If a robot's control fails, a swinging link runs against a fixed post, and this is that post. It stands in an iron casting, in a bore of 30 H7 that is 36 mm deep, with an M8 thread in the floor. Heights count from the casting's face. A polyurethane sleeve of 28 mm bore and 40 mm outside diameter sits on the post from 14 to 38 mm and takes the blow; another link sweeps past at 40 mm. The drive's full torque presses sideways with 23 kN, centred about 27 mm up, and the post must stay elastic under it. A collision at full speed may bend it, so it must be replaceable from outside. The robot works indoors among coolant splashes. Yearly need: 3,000.

Bending at the casting's face decides the section: 23 kN × 27 mm = 621 N m. A 30 mm post with a 9 mm hole has a section modulus of about 2,630 mm³, so the stress is about 235 MPa. Normalised C45 yields at about 305 MPa, and it bends rather than snaps in an overload.

The post is turned from bar. Its lower part, 29.98 mm across, fills the whole 36 mm bore, so the bore carries the side load and the screw does not. At 14 mm the diameter drops to 27.9 mm, and this shoulder supports the sleeve. The top ends level with the sleeve at 38 mm, 2 mm below the passing link.

An M8 screw runs down the middle and only keeps the post in. Its head sits in a 15 mm counterbore, 16 mm deep, out of the link's way and within reach of a key. Zinc plating protects the steel.

The model, in FreeCAD:

```python
"""Stop post."""

import FreeCAD as App
import Part
from FreeCAD import Vector

LEAD_IN = 0.5
PLAY = 0.04  # off a spigot that centres in a made bore
CLEARANCE = {3: 3.4, 4: 4.5, 5: 5.5, 6: 6.6, 8: 9, 10: 11, 12: 13.5}

POST_D = 30
POST_DEPTH = 36
POST_HEIGHT = 38
POST_GRIP = 22
BUFFER_BORE = 28
BUFFER_FROM = 14

post_r = (POST_D - PLAY / 2) / 2
buffer_r = (BUFFER_BORE - 0.1) / 2

# Half section, revolved about z
profile = [
    (0, -POST_DEPTH),
    (0, POST_HEIGHT),
    (buffer_r - LEAD_IN, POST_HEIGHT),
    (buffer_r, POST_HEIGHT - LEAD_IN),
    (buffer_r, BUFFER_FROM),
    (post_r - LEAD_IN, BUFFER_FROM),
    (post_r, BUFFER_FROM - LEAD_IN),
    (post_r, -POST_DEPTH + LEAD_IN),
    (post_r - LEAD_IN, -POST_DEPTH),
]
points = [Vector(r, 0, z) for r, z in profile]
section = Part.Face(Part.makePolygon(points + points[:1]))
post = section.revolve(Vector(0, 0, 0), Vector(0, 0, 1), 360)

counterbore = Part.makeCylinder(15 / 2, POST_HEIGHT - POST_GRIP, Vector(0, 0, POST_GRIP))
screw_hole = Part.makeCylinder(CLEARANCE[8] / 2, POST_GRIP + POST_DEPTH, Vector(0, 0, -POST_DEPTH))

result = post.cut(counterbore).cut(screw_hole)
Part.show(result)
```
